A motor-driven carriage runs along a flat aluminium rail. At the rail's near end something must first trip its limit switch and then stop it. Positions are from the rail's end (y), its middle (x) and its top (z).

- Fixing: two M4 tapped holes in the rail at x 14.5, y 28 and 52.
- The carriage carries an 8 mm bumper pin at x 14.5, its lower end at z 2. The pin's centre must stop at y 60 to 70.
- An inductive switch, 8 mm across with a range of 2 mm, runs at x 14.5 with its face at z 6, 25 mm nearer the rail's end than the pin. It must trip at least 15 mm before the stop and stay tripped.
- Room: x 8.1 (a rib on the rail) to 36.
- Load: 700 N along the rail if the drive runs on.
- Grinding dust and spatter.
- 150 a year.

One bar can do both jobs if it is steel, which an inductive switch sees at its full range. I use bright flat bar, 12 x 5 mm, sawn to 40 mm, drilled in a jig and zinc plated. No face needs milling.

- Height 5 mm: 1 mm below the switch and 3 mm of overlap with the pin.
- Width 12 mm: centred on x 14.5, it clears the rib by 0.4 mm.
- Length 40 mm, from y 20 to 60: the pin stops at y 64. The switch meets the bar 21 mm earlier and is still over solid steel at the stop, 19 mm from the bar's near end.
- The screws are countersunk, so nothing stands up under the switch. At 700 N each M4 carries 350 N in shear, about 40 MPa.

The part in build123d (millimetres):

```python
"""End dog. It trips the limit switch 21 before it stops the bumper pin.

The origin is in the middle of the bar's width, at its near end and underside: x 14.5, y 20, z 0 on the rail.
"""

from build123d import *

X, Y, Z = Vector(1, 0, 0), Vector(0, 1, 0), Vector(0, 0, 1)
CUT = Mode.SUBTRACT
CLEAR = {2.5: 2.9, 3: 3.4, 4: 4.5, 5: 5.5, 6: 6.6, 8: 9}  # ISO 273 medium
SUNK_HEAD = 2.24  # ISO 10642, times the thread
DOG_W = 12
DOG_H = 5
DOG_LENGTH = 40
DOG_SCREWS = (8, 32)


def about(width, middle=0):
    return middle - width / 2, middle + width / 2


def facing(point, way, turn=0):
    """A place whose z axis points that way; its x axis is y where z lies along x, and x where z lies along y or z."""
    way = Vector(way).normalized()
    side = Y if abs(way.X) > 0.5 else X
    return Plane(point, side - way * side.dot(way), way).location * Rot(0, 0, turn)


def outline(corners):
    """A face through corners (u, v) or (u, v, radius)."""
    with BuildSketch() as sketch:
        with BuildLine():
            Polyline([c[:2] for c in corners], close=True)
        make_face()
        for u, v, radius in (c for c in corners if len(c) == 3 and c[2]):
            fillet(sketch.vertices().sort_by_distance((u, v, 0))[0], radius)
    return sketch.face()


def prism(corners, along, span, mode=Mode.ADD):
    """Extrudes an outline along X (corners in y, z), Y (x, z) or Z (x, y)."""
    plane = Plane.YZ if along == X else Plane.XZ if along == Y else Plane.XY
    extrude(Pos(along * span[0]) * plane.location * outline(corners), span[1] - span[0], dir=along, mode=mode)


def block(xs, ys, zs, radius=0, along=Z, mode=Mode.ADD):
    """A box between limits, with its edges along one axis rounded."""
    us, vs, span = (ys, zs, xs) if along == X else (xs, zs, ys) if along == Y else (xs, ys, zs)
    prism([(us[i], vs[j], radius) for i, j in ((0, 0), (1, 0), (1, 1), (0, 1))], along, span, mode)


def boss(diameter, points, way, length, mode=Mode.ADD):
    with Locations([facing(p, way) for p in points]):
        Cylinder(diameter / 2, length, align=(Align.CENTER, Align.CENTER, Align.MIN), mode=mode)


def holes(diameter, points, way, depth):
    boss(diameter, points, way, depth, CUT)


def countersinks(mouth, diameter, points, way):
    with Locations([facing(p, way) for p in points]):
        Cone(mouth / 2, diameter / 2, (mouth - diameter) / 2, align=(Align.CENTER, Align.CENTER, Align.MIN), mode=CUT)


def sunk_holes(size, points, way, depth):
    """For ISO 10642 screws."""
    holes(CLEAR[size], points, way, depth)
    countersinks(SUNK_HEAD * size, CLEAR[size], points, way)


with BuildPart() as dog:
    block(about(DOG_W), (0, DOG_LENGTH), (0, DOG_H))
    sunk_holes(4, [(0, y, DOG_H) for y in DOG_SCREWS], -Z, DOG_H)

result = dog.part
```
